A long, plain link is needed between shoulder and elbow of a collaborative welding robot.

- The end pieces' shoulders are 584.5 mm apart. Each has a lap 30 mm long, which will be turned to suit this part and bonded in.
- The shoulder drive can bend it with 450 N m.
- A 5 kg payload hangs up to 1,430 mm beyond the link's middle. Bending of this link may lower it by 0.6 mm at most.
- The Ø92 forearm swings past, its axis 129 mm to the side. Leave 20 mm between the two.
- Four cables run inside.
- The shoulder motor lifts this link, so it should stay under 2 kg.
- The shop's lathe takes 500 mm. It needs 400 pieces a year.

At 584.5 mm the part is too long for the lathe, so I choose a stock tube that needs only sawing and paint: cold-drawn 6061-T6, Ø114.3 with a 3 mm wall.

Stiffness decides, not strength. The payload bends the middle with 49 × 1,430 = 70 N m. Over the tube's length that turns the far end by 0.00037 rad, and lowers the payload by 0.53 mm. The drive's peak gives only 450,000 / 28,400 = 16 MPa.

The tube weighs 1.7 kg; steel of the same size would weigh 4.8. A larger diameter would be stiffer, but here 129 − 57 − 46 = 26 mm remains beside the forearm. The ends stay plain: the bonded laps need neither threads nor holes, which would weaken a 3 mm wall.

The model, in CadQuery:

```python
"""Upper arm tube."""

import cadquery as cq

UPPER_ARM = 870  # J2 to J3
BAND_LIP = 1  # keeps a band in its groove

MEDIUM_SEAM_RIM = 4.5  # from the seam to the band
MEDIUM_SEAM_BAND = 11
MEDIUM_SEAM_DEPTH = MEDIUM_SEAM_RIM + MEDIUM_SEAM_BAND + BAND_LIP

LARGE_SHOULDER = 84  # of the side port
MEDIUM_SHOULDER = 63
UPPER_TUBE, UPPER_WALL = 114.3, 3
FLARE_END = 122

UPPER_BORE = UPPER_TUBE - 2 * UPPER_WALL
UPPER_LENGTH = UPPER_ARM - LARGE_SHOULDER - FLARE_END - MEDIUM_SHOULDER - MEDIUM_SEAM_DEPTH

result = (
    cq.Workplane("XY")
    .circle(UPPER_TUBE / 2)
    .circle(UPPER_BORE / 2)
    .extrude(UPPER_LENGTH)
)
```
